- Hides the floor fixings of a bath mixer, and must lift by hand so that a fitter can reach them.
- Datum: finished floor, on the column's axis.
- Column: 40 mm across. It may lean 1 in 40 from square to the floor.
- Floor plate: 138 mm across, 8 mm high.
- Bolt heads: up to 24 mm high once the foot is levelled, within 50 mm of the axis.
- A ring-shaped collar, 48 mm outside, 40.6 mm bore and 2.8 mm high, is soldered under the cover's top. Its underside must stay above 22 mm.
- Nothing at floor level may pass a 160 mm circle.
- Splashes, mopping, the odd kick.
- Yearly number: 10,000.

The cover only has to be stiff to the hand and take a good polish, so it is a shallow cup of 1 mm C260 brass sheet, chromed. Turning it from solid would throw nearly all the metal away. At 144 mm across and 28 mm high it needs a blank of about 192 mm, a draw ratio of 1.33, which one stroke manages.

The inside is 142 mm, 2 mm clear of the plate all round. The top's underside lies at 27 mm: 3 mm above the highest bolt head, and with the collar in place there are still 24.2 mm beneath it.

The outer edge has a 2 mm radius, restruck after drawing to look crisp. The 40.6 mm hole is pierced after the draw, so that the draw can't pull it out of round. Its 0.6 mm of play lets the cover lie flat on the floor while the column leans a little.

The part in CadQuery (millimetres):

```python
"""Cover."""

import cadquery as cq

COVER_D, COVER_H, COVER_T, COVER_R, COVER_HOLE = 144, 28, 1, 2, 40.6

cover = (
    cq.Workplane("XY")
    .circle(COVER_D / 2)
    .extrude(COVER_H)
    .faces(">Z")
    .edges()
    .fillet(COVER_R)
    .faces("<Z")
    .shell(-COVER_T)
    .faces(">Z")
    .workplane()
    .hole(COVER_HOLE)
)

result = cover
```
